Here is the top half of a small water tank in a window robot: it closes the tank for good and brings the filling hole up to the robot's outer skin.

The tank is blue polycarbonate. Its rim is at z 67.2 and 1.5 mm wide. The rim's outside is the union of two outlines of tangent arcs (x, y, r):

- body: (-7, 45.3, 3), (84, 45.3, 3), (84, 59, 3), (33, 77.3, -20), (-7, 54.3, 3)
- neck: (-0.7, 50.5, 5), (25.5, 50.5, 5), (28.3, 60.7, 2.2), (-3.5, 59.7, 2.2)

The skin arches from z 82 at x 0 down to z 81.3 at x 30, and beyond about y 56 it slopes down to about z 71 at the side wall, near y 62. It has a notch about 0.6 mm larger than the neck, open towards +y. Elsewhere the cover's inside comes down to z 70. A rubber plug fills a 10 mm hole at (4.3, 53.5); its tether snaps into a 3 mm hole at (23.5, 53.5). Both grip a wall of 1.5 mm.

It must stay tight in every attitude, with a thumb pushing on the plug. 60,000 a year.

A joint that is never opened and must hold water at any angle is best welded. The lid is therefore moulded in the tank's own polycarbonate and joined by ultrasound, with no gasket or screws.

An energy director runs unbroken along the middle of the rim, 0.4 mm high and pointed. It melts first and spreads over the 1.5 mm wall. Along the body a tongue 1.1 mm thick reaches 1.5 mm down inside the rim, with 0.1 mm of play, and centres the lid before the weld. It is left out across the neck, which stays open.

Over the body the lid is a flat plate 1.5 mm thick, which stays under the cover. Over the neck it rises as a hollow head to z 81.8, with its top edge rounded by 0.8 mm. Its top is level, so it lies 0.2 mm below the skin at x 0 but stands about 0.5 mm above it at the +x end, and some 10 mm above the foot of the slope in front. The head adds water room and has 0.55 degrees of draft inside and out. Its 1.5 mm roof has the two holes and suits the plug's barbs.

CAD program (CadQuery, mm):

```python
"""Tank lid."""

import math
import cadquery as cq

THIN_WALL = 1.5
TANK_X, TANK_BACK_Y, TANK_FRONT_Y, TANK_Z = (-10, 87), 42.3, 57.3, (20.5, 67.2)  # body
HEAD_X, HEAD_BACK_Y, HEAD_R, HEAD_Z = (-5.7, 30.5), 45.5, 5, (64, 81.8)
FILLER_AT, FILLER_D, TETHER_AT, TETHER_D = (4.3, 53.5), 10, (23.5, 53.5), 3
DIRECTOR_H, DIRECTOR_W = 0.4, 0.7  # ridge for the lid's weld
HEAD_PLAN = [
    (HEAD_X[0] + HEAD_R, HEAD_BACK_Y + HEAD_R, HEAD_R),
    (HEAD_X[1] - HEAD_R, HEAD_BACK_Y + HEAD_R, HEAD_R),
    (HEAD_X[1] - 2.2, 60.7, 2.2),
    (HEAD_X[0] + 2.2, 59.7, 2.2),
]
TANK_PLAN = [
    (TANK_X[0] + 3, TANK_BACK_Y + 3, 3),
    (TANK_X[1] - 3, TANK_BACK_Y + 3, 3),
    (TANK_X[1] - 3, 59, 3),
    (33, TANK_FRONT_Y + 20, -20),
    (TANK_X[0] + 3, TANK_FRONT_Y - 3, 3),
]


def lean(height, angle):
    return abs(height) * math.tan(math.radians(angle))


def outline(plan, grow=0.0, z=0.0):
    circles = [(cq.Vector(x, y, z), r + grow) for x, y, r in plan]
    normals = []
    for (a, ra), (b, rb) in zip(circles, circles[1:] + circles[:1]):
        run = b - a
        normals.append(math.atan2(run.y, run.x) - math.acos((ra - rb) / run.Length))

    def on(k, angle):
        centre, r = circles[k]
        return centre + cq.Vector(math.cos(angle), math.sin(angle), 0) * r

    edges = []
    for k, (_, r) in enumerate(circles):
        start, end = normals[k - 1], normals[k]
        sweep = (end - start) % math.tau if r > 0 else -((start - end) % math.tau)
        edges.append(cq.Edge.makeThreePointArc(on(k, start), on(k, start + sweep / 2), on(k, end)))
        edges.append(cq.Edge.makeLine(on(k, end), on((k + 1) % len(circles), end)))
    return cq.Wire.assembleEdges(edges)


def tiers(plan, *rows):
    """A solid through the plan's outline at rows of (grow, z)."""
    return cq.Workplane(obj=cq.Solid.makeLoft([outline(plan, grow, z) for grow, z in rows], True))


def drafted(plan, root, tip, grow, angle):
    """A prism that narrows from its root to its tip."""
    return tiers(plan, (grow, root), (grow - lean(tip - root, angle), tip))


def flat(plan, z0, z1, grow=0.0):
    return cq.Workplane("XY").newObject([outline(plan, grow, z0)]).toPending().extrude(z1 - z0)


def rod(at, z0, z1, d):
    return cq.Workplane("XY", origin=(*at, z0)).circle(d / 2).extrude(z1 - z0)


rim, top = TANK_Z[1], HEAD_Z[1]
under = rim + DIRECTOR_H


def ridge_side(way):
    """All that lies within the outer (1) or inner (-1) flank of the ridge, which runs along the middle of the tank's rim."""
    rows = [(way * DIRECTOR_W * 0.6 - THIN_WALL / 2, under + 0.1), (way * 0.06 - THIN_WALL / 2, rim)]
    return tiers(TANK_PLAN, *rows).union(tiers(HEAD_PLAN, *rows))


head = drafted(HEAD_PLAN, under, top, 0, 0.55).faces(">Z").edges().fillet(0.8)
lid = flat(TANK_PLAN, under, under + THIN_WALL).union(head)

# A tongue locates the lid for welding
tongue = (
    flat(TANK_PLAN, rim - 1.5, under, -THIN_WALL - 0.1)
    .cut(flat(TANK_PLAN, rim - 1.5, under, -THIN_WALL - 1.2))
    .cut(flat(HEAD_PLAN, rim - 2, rim + 1))
)
lid = lid.union(tongue).cut(drafted(HEAD_PLAN, rim - 2, top - THIN_WALL, -THIN_WALL, 0.55))

# Energy director, unbroken all round, as it lies before the weld melts it down
lid = lid.union(ridge_side(1).cut(ridge_side(-1)))

result = (
    lid
    .cut(rod(FILLER_AT, top - 3, top + 1, FILLER_D))
    .cut(rod(TETHER_AT, top - 3, top + 1, TETHER_D))
)
```
